- One of two ground runners under a 276 kg firefighting drone.
- Datum: mid-length.
- Two leg joints, each 38 mm long, grip it at 260 mm either side. Their bore suits a 25 mm round, and each has an M5 bolt across its middle, 10 degrees off level, that stops the runner creeping.
- It must reach past the payload, which ends 439 mm from the middle.
- Rubber caps, 34 mm outside, slip over the ends and touch the ground first.
- On flat ground the leg joints bear almost at once. On rough ground one tip may carry a quarter of the weight, 680 N.
- Mud, water and sliding landings. 120 a year, replaced in the field when bent.

A field spare should be plain stock, so this is 25 mm tube with a 2 mm wall, sawn to 1,136 mm, with two 5.5 mm cross holes drilled at ±260 mm. The ends stand 129 mm beyond the payload.

The tip case decides the material. From the cap's outer edge to the leg joint is about 290 mm, so 680 N gives 197 N m. The tube's section modulus is 770 mm³: 256 MPa. In 6061 that would be close to yield; 7075 leaves a factor of about two. The bolt holes lie nearly level, close to the neutral axis, and inside the joints, so they don't weaken it in this case.

A landing at 2 g on one tip would still bend the tube. I accept that, because a thicker one would be carried on every flight.

The model, in build123d:

```python
"""Skid."""

from collections import namedtuple
from build123d import *

CLEAR = {3: 3.4, 4: 4.5, 5: 5.5, 6: 6.6, 8: 9}  # clearance holes by thread
SKID_D = 25
SKID_L = 1136
LEG_X = 260
TUBE_WALL = 2


def facing(origin, normal):
    """The place of a screw or hole on the face with that outward normal."""
    return Location(Plane(origin, z_dir=normal))


Tube = namedtuple("Tube", "d wall start end holes")
SKID = Tube(SKID_D, TUBE_WALL, -SKID_L / 2, SKID_L / 2, [(-LEG_X, CLEAR[5]), (LEG_X, CLEAR[5])])
tube = SKID

with BuildPart() as piece:
    with BuildSketch(Plane.XY.offset(tube.start)):
        Circle(tube.d / 2)
        Circle(tube.d / 2 - tube.wall, mode=Mode.SUBTRACT)
    extrude(amount=tube.end - tube.start)
    for height, d in tube.holes:
        with Locations(facing((0, 0, height), (1, 0, 0))):
            Hole(d / 2, tube.d)

result = piece.part
```
